A canvas wall round the radiator of an indoor-mounted engine keeps its hot outlet air from returning to the room, and this rail holds the canvas along the floor and, as a second copy, along the ceiling. It fits between two steel uprights 2,740 mm apart, with its canvas side flush with theirs; the canvas is held by three M6 screws, one in the middle and one 1,100 mm to each side, 26 mm from the floor or from the canvas frame's top. The upper copy touches nothing but the uprights, and a gust of 0.5 kN/m² through the air outlet loads it with about 92 N through the canvas; 80 a year are required.

The upper rail decides the section, since it spans 2,740 mm with support only at its ends. It has to resist the canvas sideways and its own weight downward, so I use an angle, 40 × 40 × 4 in S235. The canvas bends it with 92 N × 2,740 mm / 8 = 31.5 Nm, which is about 25 MPa and a bow of about 4 mm, as an angle held only at its ends also gives way up or down under a sideways load. A flat bar of 40 × 4 would be some 140 times more flexible in that direction.

The same piece serves on the floor, where one leg lies flat for welding and the other stands up to take the canvas. Turned over, it is the upper rail.

The three screws go into tapped holes in the upright leg, 26 mm from the heel. Four millimetres give four turns of M6, so the canvas can be unscrewed from the room with no nut to hold behind it. The angle is sawn square and drilled.

The part in build123d (millimetres):

```python
"""Canvas rail."""

from functools import cache
from build123d import *

WIDTH = 3000
HALF = WIDTH / 2
WALL_T, WALL_INSET = 2, 8
RIB_DEPTH = 28
GIRT = (50, 50, 2)
GIRT_INSET = WALL_INSET + RIB_DEPTH + WALL_T
LINING_INSET = GIRT_INSET + GIRT[0]
CANVAS_ANGLE = (40, 40, 4)
CANVAS_GAUGE = 26
CANVAS_HALF = HALF - LINING_INSET - 2
CANVAS_RAIL_Y = (-1100, 0, 1100)
X = Vector(1, 0, 0)
UP = (Align.CENTER, Align.CENTER, Align.MIN)
CUT = Mode.SUBTRACT


def rods(points, way, d, length, mode=Mode.ADD):
    """A cylinder from each point along way."""
    with Locations(*(Plane(p, z_dir=way).location for p in points)):
        Cylinder(d / 2, length, align=UP, mode=mode)


def holes(points, way, d, depth):
    rods(points, way, d, depth, CUT)


def prism(outline, plane, amount, mode=Mode.ADD, both=False):
    """Extrudes a sketch, or a list of corners, along the plane's normal."""
    with BuildSketch(plane) as sketch:
        add(Face(Wire.make_polygon(outline)) if isinstance(outline, list) else outline)
    extrude(sketch.sketch, amount=amount, dir=plane.z_dir, both=both, mode=mode)


def angle_section(w, h, wall):
    return [(0, 0), (w, 0), (w, wall), (wall, wall), (wall, h), (0, h)]


@cache
def make_canvas_rail():
    with BuildPart() as part:
        prism(angle_section(*CANVAS_ANGLE), Plane.XZ, CANVAS_HALF - CANVAS_ANGLE[1], both=True)
        holes([(0, y, CANVAS_GAUGE) for y in CANVAS_RAIL_Y], X, 6, CANVAS_ANGLE[2])
    return part.part


result = make_canvas_rail()
```
